- Job: lift a flying toy of about 23 g, 0.23 N, at some 11,200 rpm, clockwise from above. It reaches 15,000 rpm against the cage round it.
- Drive: a 10-tooth acetal pinion, module 0.3, 20°, profile shift 0.3, on an axis 7.04 mm off centre. Its teeth span heights 11.6 to 13.8 mm above the toy's underside. The ratio must be 3.6; peak torque here is 2.9 mN·m.
- Bearing: a brass bush, 4.1 mm outside and 7 long, pressed in, from 6.3 to 13.3. Its ends must stand proud to meet thrust washers.
- Room above: the housing's floor at 13.8. The pinion's lower end overhangs the blades out to radius 8.9.
- Room below: guard ribs whose tops rise from 4.6 at radius 22 to about 8 at radius 34. Bosses stand in at radius 36.5.
- It is stopped by hand and hits furniture.
- Quantity: 200,000 a year.

Moulding gear and blades as one piece saves a joint that would have to carry the torque. PA6 is tough enough for blades that hit things, and runs well against acetal.

The ratio gives 36 teeth. They are 2.25 mm wide and carry 2.9 / 5.4 = 0.54 N at peak. Longer teeth and deeper roots than standard allow some error in the centre distance.

Three blades reach a radius of 34 mm, 2.5 mm inside the bosses. Spin pulls raised blades flat, and the tips would sink towards the guard. So the roots are 1.5 mm thick, thinning to 0.8, and the blades rise about 3 mm from root to tip to have that height in hand. The low roots also pass under the pinion.

The hub is a thin-walled drum, hollow from below, round a boss with a 0.9 mm wall. Its 4.0 mm bore grips the bush by 0.1 mm and is shorter than it, so that brass meets the washers.

The model, in build123d:

```python
"""Propeller."""

from functools import cache
from math import acos, cos, degrees, radians, sin, tan
from build123d import *

HEIGHT = 40
MODULE = 0.3
PRESSURE_ANGLE = 20
BACKLASH = 0.09
DEDENDUM = 1.5
WHEEL_TEETH, WHEEL_ADDENDUM = 36, 1.2
BLADES = 3
PROPELLER_R = 34
TIP_CORNER = 2.6
BLADE_NOSE, BLADE_TAIL, BLADE_BELLY = 0.75, 0.55, 0.25  # the belly lies so far under the chord; the rest of the thickness is on the back
BLADE_ROWS = [
    (3, -3.3, 2.7, 9.2, 15, 1.5),
    (7, -4.0, 3.1, 9.2, 15, 1.5),
    (11, -4.6, 3.5, 9.6, 18, 1.4),
    (15, -5.1, 3.7, 10.4, 22, 1.1),
    (19, -5.3, 3.8, 11.2, 21, 0.9),
    (23, -5.1, 3.7, 11.7, 19, 0.8),
    (27, -4.6, 3.6, 12.0, 17, 0.8),
    (31, -3.9, 3.4, 12.2, 15, 0.8),
    (35, -3.1, 3.1, 12.4, 13, 0.8),
]
BUSH_SEAT_D = 4
DRUM_R, DRUM_Z, DRUM_WALL, WHEEL_TOP = 5.85, (6.6, 10.9), 0.9, 13.15


def polar(r, angle, z=0):
    return (r * cos(radians(angle)), r * sin(radians(angle)), z)


def lean(height, angle=1):
    """What a draft of that angle takes off over a height."""
    return height * tan(radians(angle))


def turned(*profile):
    """A body of revolution about the centre line from its (r, z) corners."""
    with BuildPart() as body:
        with BuildSketch(Plane.XZ):
            Polygon(*profile, align=None)
        revolve(axis=Axis.Z)
    return body.part


def foil(x, y0, z0, y1, z1, nose, thick, tail, camber):
    """The section of a blade at x: cambered, with round edges about (y0, z0) and (y1, z1)."""
    a, b = Vector(x, y0, z0), Vector(x, y1, z1)
    along = (b - a).normalized()
    up = Vector(0, -along.Z, along.Y) * (1 if along.Y > 0 else -1)
    middle = (a + b) / 2 + up * camber
    with BuildLine() as edge:
        ThreePointArc(a + up * nose / 2, middle + up * thick / 2, b + up * tail / 2)
        ThreePointArc(b + up * tail / 2, b + along * tail / 2, b - up * tail / 2)
        ThreePointArc(b - up * tail / 2, middle - up * thick / 2, a - up * nose / 2)
        ThreePointArc(a - up * nose / 2, a - along * nose / 2, a + up * nose / 2)
    return Face(Wire(edge.edges()))


def gear_outline(teeth, shift=0, addendum=1):
    """Involute teeth, the first on +x; each wheel gives half of the backlash."""
    pitch_r, alpha = MODULE * teeth / 2, radians(PRESSURE_ANGLE)
    base_r, tip_r, root_r = pitch_r * cos(alpha), pitch_r + MODULE * (addendum + shift), pitch_r - MODULE * (DEDENDUM - shift)
    involute = lambda a: degrees(tan(a) - a)
    at_pitch = 90 / teeth + degrees((shift * MODULE * tan(alpha) - BACKLASH / 4) / pitch_r)
    half = lambda r: at_pitch + involute(alpha) - involute(acos(min(base_r / r, 1)))
    radii, step = (root_r, pitch_r, tip_r), 360 / teeth
    with BuildSketch() as outline:
        with BuildLine():
            for a in (k * step for k in range(teeth)):
                ThreePointArc(*(polar(r, a - half(r)) for r in radii))
                Line(polar(tip_r, a - half(tip_r)), polar(tip_r, a + half(tip_r)))
                ThreePointArc(*(polar(r, a + half(r)) for r in reversed(radii)))
                Line(polar(root_r, a + half(root_r)), polar(root_r, a + step - half(root_r)))
        make_face()
    return outline.sketch


def blade_chords():
    """Each row of a blade as x, then leading and trailing edge, each across and up."""
    rise = lambda y, lead, trail, pitch: ((lead + trail) / 2 - y) * tan(radians(pitch))
    return [(x, lead, z + rise(lead, lead, trail, pitch), trail, z + rise(trail, lead, trail, pitch)) for x, lead, trail, z, pitch, _ in BLADE_ROWS]


@cache
def make_propeller():
    (bottom, top), boss_r, seat_r = DRUM_Z, BUSH_SEAT_D / 2 + DRUM_WALL, BUSH_SEAT_D / 2
    sections = [foil(*chord, BLADE_NOSE, t, BLADE_TAIL, t / 2 - BLADE_BELLY) for chord, (*_, t) in zip(blade_chords(), BLADE_ROWS)]
    teeth = gear_outline(WHEEL_TEETH, addendum=WHEEL_ADDENDUM)
    drum = turned((0, bottom), (DRUM_R - lean(top - bottom, 0.6), bottom), (DRUM_R, top), (0, top))
    hollow = turned((boss_r, bottom), (DRUM_R - 0.85, bottom), (DRUM_R - 0.9, top - 1.1), (4.1, top - 0.6), (4.05, WHEEL_TOP - DRUM_WALL), (boss_r + 0.08, WHEEL_TOP - DRUM_WALL))
    seat = turned((0, bottom), (seat_r, bottom), (seat_r, WHEEL_TOP - 0.3), (seat_r + 0.15, WHEEL_TOP), (0, WHEEL_TOP))
    _, lead, trail, *_ = BLADE_ROWS[-2]
    with BuildPart() as blade:
        loft(sections)
        with BuildSketch() as plan:
            Polygon((0, lead - 9), (PROPELLER_R, lead + 0.1), (PROPELLER_R, trail + 0.2), (0, trail + 6), align=None)
            fillet(plan.vertices().group_by(Axis.X)[-1], TIP_CORNER)
        extrude(amount=HEIGHT, mode=Mode.INTERSECT)
    with BuildPart() as propeller:
        add(drum)
        with PolarLocations(0, BLADES):
            add(blade.part)
        with BuildSketch(Plane.XY.offset(top)):
            add(teeth)
        extrude(amount=WHEEL_TOP - top)
        add(hollow, mode=Mode.SUBTRACT)
        add(seat, mode=Mode.SUBTRACT)
    return propeller.part


result = make_propeller()
```
